This shaft carries a roll of straw mat, turns with it, and is lifted out by hand each time the roll is changed. Ten a year.

All positions are from the roll's middle:
- Open-topped plastic saddles with slots 20.3 mm wide carry the ends, from 333 to 350 mm on each side.
- Frame rails close the way at ±350 mm.
- Two plugs with 20.2 mm bores slide on from the ends and hold the roll. Each is locked by one M5 screw at ±305 mm, and must always return to the same place.
- The roll weighs up to 6 kg and bears on the plugs from 225 mm outward.
- It works in sand and dust, without grease.

Plugs and saddles ask for a 20 mm outside diameter. The load is small: 30 N at each end, about 98 mm from the saddle's middle, bends the shaft by 3 N m. A tube with 3 mm walls has a section modulus of 597 mm³, so it sees 5 MPa. It weighs 0.30 kg, about half as much as a solid bar, which helps when lifting it out.

6061 tube does not rust in the saddles. It is cut and faced to 698 mm, which leaves 1 mm to each frame rail. The chamfered ends enter plugs and saddles easily.

A 5.2 mm hole at ±305 mm goes through one wall only. The plug's M5 screw drops through it and stops against the far wall. That fixes the plug's place along the shaft and makes it turn with the shaft, without a clamp mark that would jam the next plug.

CAD program (CadQuery, mm):

```python
"""Spindle, along z from one end; the roll's middle is at z = 349. The plugs' set screws go through its wall, so a plug always comes back to the same place."""

import cadquery as cq

HALF = 15
SIDE_Y = 365  # middle of the two side frames
INNER = SIDE_Y - HALF
ROLL_HALF = 262
SPINDLE_D = 20
SPINDLE_WALL = 3
EDGE = 0.5  # lead-in at each outer corner

PLUG_SCREW = 80
PLUG_Y = ROLL_HALF - 37
SPINDLE_HOLE, SPINDLE_HOLES = 5.2, [INNER - 1 + s * (PLUG_Y + PLUG_SCREW) for s in (-1, 1)]

spindle = (
    cq.Workplane("XY")
    .circle(SPINDLE_D / 2)
    .circle(SPINDLE_D / 2 - SPINDLE_WALL)
    .extrude(2 * INNER - 2)
    .faces("<Z or >Z")
    .edges()
    .chamfer(EDGE)
)

# A set screw's way through a hub: from the axis outward along +x.
screws = (
    cq.Workplane("YZ")
    .pushPoints([(0, z) for z in SPINDLE_HOLES])
    .circle(SPINDLE_HOLE / 2)
    .extrude(60)
)

result = spindle.cut(screws)
```
